- Power leads pass from inside a drone's arm tube up into an electronics housing. This part keeps water out of the joint and the leads off the cut metal edge.
- Tube: 41.275 mm outside, 1.5 mm wall, with a 25 mm hole drilled in its top.
- Housing floor: flat, underside 22 mm above the tube's axis, with a 28 mm window centred over the hole.
- The leads: two AWG10 silicone wires, a 3.4 mm cable and, on some arms, three thin nozzle wires. They are fed through by hand.
- The housing is drawn down onto the tube by screws, which hold this part in place.
- Vibration, farm chemicals, daily hosing.
- Yearly need: 12,000.

The gap to seal lies between a flat floor and a round tube: 1.4 mm at the crown and several millimetres at the sides. Flat sheet can't fill that, so the seal is pressed in EPDM with a flat top and an underside hollowed to the tube.

Its flange is 33 mm across, which laps the 28 mm window by 2.5 mm all round. The top stands at 22.35 mm, so the floor squeezes it by 0.35 mm. That is a fifth of the rubber at the crown but only about a twentieth at the sides, where it is nearly 8 mm deep. The flange's outer edge also hangs clear of the tube there, so the sides are the place to watch in a hosing test.

A sleeve 25 mm across runs down through the hole and 1.5 mm past the tube's inner wall, so the wires touch rubber and never the edge. Its wall is 1.5 mm, which leaves a 22 mm bore for the plugs and leads. It needs no lip, because the housing traps it.

CAD program (CadQuery, mm):

```python
"""Tube seal. Lines the wire hole in the tube, and seals the tray's floor round it"""

import math
import cadquery as cq

TUBE_D = 41.275
TUBE_WALL = 1.5
ESC_FLOOR = 22
ESC_WIRE_D = 25


def tan(degrees):
    return math.tan(math.radians(degrees))


def tube(d):
    return cq.Workplane("YZ").circle(d / 2).extrude(20, both=True)


ESC_WINDOW_D = ESC_WIRE_D + 3
TUBE_SEAL_TOP = ESC_FLOOR + 0.35

flange_r = (ESC_WINDOW_D + 5) / 2
flange = (
    cq.Workplane("XZ")
    .polyline([
        (0, 14.5),
        (flange_r - (TUBE_SEAL_TOP - 14.5) * tan(1), 14.5),
        (flange_r, TUBE_SEAL_TOP),
        (0, TUBE_SEAL_TOP),
    ])
    .close()
    .revolve(360, (0, 0, 0), (0, 1, 0))
)
sleeve = cq.Workplane("XY", origin=(0, 0, 13)).circle(ESC_WIRE_D / 2).extrude(TUBE_SEAL_TOP - 13)
bore = cq.Workplane("XY", origin=(0, 0, 10)).circle((ESC_WIRE_D - 3) / 2).extrude(TUBE_SEAL_TOP - 10)

result = (
    flange
    .cut(tube(TUBE_D))
    .union(sleeve)
    .cut(tube(TUBE_D - 2 * TUBE_WALL - 3))
    .cut(bore)
)
```
